- Lower half of a suction fan's housing: air enters from below and leaves to one side. 5 l/s, about 3.3 kPa; 50,000 a year.
- Datum: fan axis, z from the glass; mm.
- Impeller: 68 across, turning clockwise seen from above. Its inlet collar is 25.8 across and ends at z = 33.8. Its underside rises from z = 36.4 beside the collar to 39.1 at the rim.
- The upper half meets this one at z = 42. It has dowel holes, 2.55 across, at (-25, 34) and (42, -17), the second drawn out by 0.5 toward the first.
- Posts end at z = 40 under four screws of 2.9 mm: (-12, 42), (23.5, 38.5), (25, -40.5), (2, -48.3).
- Below lies a plate, top at z = 32, with a foam gasket, radius 14 to 19 and 2 thick, to be squeezed by 0.6. Screw heads on it reach z = 34.4 at (±24, ±24.5).
- Circuit boards lie on the +x side; keep the damp outlet air away.

The housing must turn fast air into pressure, and keep air from slipping back to the inlet. A spiral does the first: its wall starts 2 mm outside the impeller and moves out by 8 mm in one turn. It ends in a widening duct at x = -35 to -50 that blows toward +y, away from the boards.

For the second, the inlet hole leaves only 0.4 mm round the impeller's collar. Two dowels, 2.45 mm across, on the rim centre the upper half and so protect that gap.

The underside has two levels. Round the inlet it is flat at z = 33.4 out to radius 19.5, which squeezes the gasket by 0.6 mm. Further out it rises to z = 34.9 and clears the screw heads by 0.5 mm. The inside follows 1.8 mm above it.

ABS with 1.8 mm walls is enough for 3.3 kPa. The mould parts at the rim, and the duct's mouth leans by 4 degrees so that the two halves can shut there without a slide.

CAD program (FreeCAD, mm):

```python
"""Fan bowl."""

import math
import FreeCAD as App
import Part
from FreeCAD import Vector

PLATE = 2
LUG = 1.5
DRAFT = 1
CLEAR = 3.3
INLET_D = 24
BOWL_Z, BOWL_FLOOR, BOWL_TOP, FAN_Z, FAN_WALL = 33.4, 34.9, 42, 51, 1.8
TONGUE_R, VOLUTE_GROWS, TONGUE = 36, 8, (-35, 15)  # the volute's first radius, its growth in one turn, and the tip of its tongue
DUCT_END, SHUT_OFF = (-50, 28), 4  # the outer corner of the diffuser, which blows away from the boards; the lean of its mouth, where the mould's halves meet
FAN_SCREWS, FAN_DOWELS, DOWEL_D = [(-12, 42), (23.5, 38.5), (25, -40.5), (2, -48.3)], [(-25, 34), (42, -17)], 2.5
IMPELLER_T = 1.4
EYE_R = 11.5
EYE_GAP = 0.4


def tan(degrees):
    return math.tan(math.radians(degrees))


def polar(r, degrees):
    return Vector(r * math.cos(math.radians(degrees)), r * math.sin(math.radians(degrees)), 0)


def post(at, root, tip, d, draft=DRAFT):
    """A boss or core pin along z, d across at its tip."""
    base, along, height = Vector(at[0], at[1], root), Vector(0, 0, tip - root), abs(tip - root)
    if not draft:
        return Part.makeCylinder(d / 2, height, base, along)
    return Part.makeCone(d / 2 + height * tan(draft), d / 2, height, base, along)


def drafted(outline, root, tip, draft=DRAFT):
    """A prism along z with the outline at its tip; the outline is a function of how far it is grown."""
    grown = outline(abs(tip - root) * tan(draft)).translated(Vector(0, 0, root))
    return Part.makeLoft([grown, outline(0).translated(Vector(0, 0, tip))], True, True)


def polygon(points, grow=0.0):
    """An outline, its points anticlockwise, moved out by grow."""
    points = [Vector(x, y, 0) for x, y in points]
    out = [(b - a).normalize().cross(Vector(0, 0, 1)) for a, b in zip(points, points[1:] + points[:1])]
    moved = [p + (m + n) * (grow / (1 + m.dot(n))) for p, m, n in zip(points, out[-1:] + out, out)]
    return Part.makePolygon(moved + moved[:1])


def rib(x, y, root, tip, draft=0.5):
    """A drafted block between two x and two y."""
    (x0, x1), (y0, y1) = sorted(x), sorted(y)
    return drafted(lambda grow: polygon([(x0, y0), (x1, y0), (x1, y1), (x0, y1)], grow), root, tip, draft)


def oval(a, b, r):
    along = (b - a).normalize() * r
    side = along.cross(Vector(0, 0, 1))
    return Part.Wire([Part.LineSegment(a + side, b + side).toShape(), Part.Arc(b + side, b + along, b - side).toShape(),
                      Part.LineSegment(b - side, a - side).toShape(), Part.Arc(a - side, a - along, a + side).toShape()])


def lug(a, b, r, root, tip):
    """A drafted pad or slot with round ends about a and b."""
    return drafted(lambda grow: oval(a, b, r + grow), root, tip)


def section(*points):
    """A half section in radius and height, to revolve about z."""
    points = [Vector(r, 0, z) for r, z in points]
    return Part.Face(Part.makePolygon(points + points[:1]))


def volute(grow, root, tip, past=0.0):
    """The air's room, grown by a wall: four quarter circles that widen clockwise, then the diffuser."""
    a, (x, y), (out, end) = VOLUTE_GROWS / 8, TONGUE, DUCT_END

    def scroll(more):
        arcs = []
        for k in range(4):
            centre = polar(a * math.sqrt(2), 45 - 90 * k)
            r = TONGUE_R + (2 * k + 1) * a + grow + more
            arcs.append([centre + polar(r, 180 - 90 * k - t) for t in (0, 45, 90)])
        edges = [Part.Arc(*points).toShape() for points in arcs]
        return Part.Wire(edges + [Part.LineSegment(arcs[3][2], arcs[0][0]).toShape()])

    corners = [(x + 5, -a), (x + 5, y), (x, y), (x, end + past + 1 - grow), (out, end + past + 1 - grow), (-TONGUE_R - VOLUTE_GROWS + 0.6, -a)]
    duct = drafted(lambda more: polygon(corners, grow + more), root, tip)
    duct = duct.common(rib((out - 10, 0), (-end, end + past), root, tip, draft=SHUT_OFF))
    return drafted(scroll, root, tip).fuse(duct).removeSplitter().Solids[0]


def fan_lugs(root, tip):
    def pad(at, r):
        at = Vector(at[0], at[1], 0)
        inward = at - Vector(at).normalize() * 6
        return lug(at, inward, r, root, tip)

    return [pad(at, 3.8) for at in FAN_SCREWS] + [pad(at, 2.8) for at in FAN_DOWELS]


def dish(lift):
    """All above the bowl's underside, lifted."""
    flat, knee = INLET_D / 2 + 7.5, 26
    half = section((0, BOWL_Z + lift), (flat, BOWL_Z + lift), (knee, BOWL_FLOOR + lift), (70, BOWL_FLOOR + lift), (70, FAN_Z), (0, FAN_Z))
    return half.revolve(Vector(0, 0, 0), Vector(0, 0, 1), 360)


bowl = volute(FAN_WALL - 0.1, BOWL_TOP, BOWL_Z - 1).common(dish(0))
bowl = bowl.multiFuse(fan_lugs(BOWL_TOP, BOWL_TOP - PLATE)).removeSplitter()
bowl = bowl.cut(volute(-0.1, BOWL_TOP + 1, BOWL_Z, 2).common(dish(FAN_WALL)))
bowl = bowl.cut(post((0, 0), BOWL_Z + FAN_WALL + 1, BOWL_Z - 1, 2 * (EYE_R + IMPELLER_T + EYE_GAP)))
for at in FAN_SCREWS:
    bowl = bowl.cut(post(at, BOWL_TOP - PLATE, BOWL_TOP, CLEAR, 0))
for at in FAN_DOWELS:  # they centre the impeller in the inlet
    bowl = bowl.multiFuse([post(at, BOWL_TOP - 1, BOWL_TOP + LUG, DOWEL_D - 0.05, 0.5),
                           post(at, BOWL_TOP + LUG, BOWL_TOP + LUG + 0.8, DOWEL_D - 1, 30)])

result = bowl.removeSplitter()
Part.show(result)
```
